Each bath tank of a plating bench has an opening in its lid, through which the tank is hosed out. It needs a closure that a gloved, wet hand can open.

- The neck has an internal thread M100 × 4, 24 mm deep. Its end face is flush with the lid and 120 mm across.
- The tank is vented, so there is no pressure to hold; the closure keeps in vapour and splashes.
- It sits over an acid copper bath at up to 70 °C.
- It must seat fully on the neck's face.
- Two are needed in a bench, 24 a year.

With no pressure behind it, the cap can seal face to face and needs no ring. PP matches the tank and stands the vapour. At 24 a year it is turned from rod, as a mould would not pay.

The thread is 16 mm long: four turns, which hold well and open quickly. Above it a neck of 94 mm diameter and 6 mm length gives the thread room to run out, so the head can come down flat on the neck. A 3 mm chamfer at the lower end helps the coarse thread to start.

The head is 116 mm across, just inside the neck's 120, and 18 mm high. Eight grooves of 16 mm diameter are milled 4 mm deep into its edge, for wet gloves.

The threaded part is hollow, with an 80 mm bore.

CAD program (FreeCAD, mm):

```python
"""Filler cap. Opened to hose the tank out; despite its name, a new bath is not poured in here."""

import FreeCAD as App
import Part
from FreeCAD import Vector

FILLER_THREAD = 100
FILLER_CAP_D, FILLER_CAP_T, FILLER_SPIGOT_L, FILLER_CAP_BORE, FILLER_RELIEF, FINGER_GRIP_D, FINGER_GRIP_R = 116, 18, 22, 80, 6, 16, 62


def circle_of(count, shape):
    return [shape.rotated(Vector(0, 0, 0), Vector(0, 0, 1), 360 * k / count) for k in range(count)]


def boss(d, z0, z1, x=0):
    """A cylinder from z0 to z1."""
    return Part.makeCylinder(d / 2, z1 - z0, Vector(x, 0, z0))


def chamfer(shape, z, size):
    """Chamfer the round edge at height z."""
    return shape.makeChamfer(size, [e for e in shape.Edges if abs(e.CenterOfMass.z - z) < 0.01])


spigot = chamfer(boss(FILLER_THREAD, -FILLER_SPIGOT_L, -FILLER_RELIEF), -FILLER_SPIGOT_L, FILLER_RELIEF / 2)
relief = boss(FILLER_THREAD - FILLER_RELIEF, -FILLER_RELIEF, 0)
top = chamfer(boss(FILLER_CAP_D, 0, FILLER_CAP_T), FILLER_CAP_T, 2)
cap = spigot.fuse(relief).fuse(top).removeSplitter()

cap = cap.cut(boss(FILLER_CAP_BORE, -FILLER_SPIGOT_L, 0))
FINGER_GRIPS = circle_of(8, boss(FINGER_GRIP_D, 0, FILLER_CAP_T, FINGER_GRIP_R))
for grip in FINGER_GRIPS:
    cap = cap.cut(grip)

result = cap.removeSplitter()
Part.show(result)
```
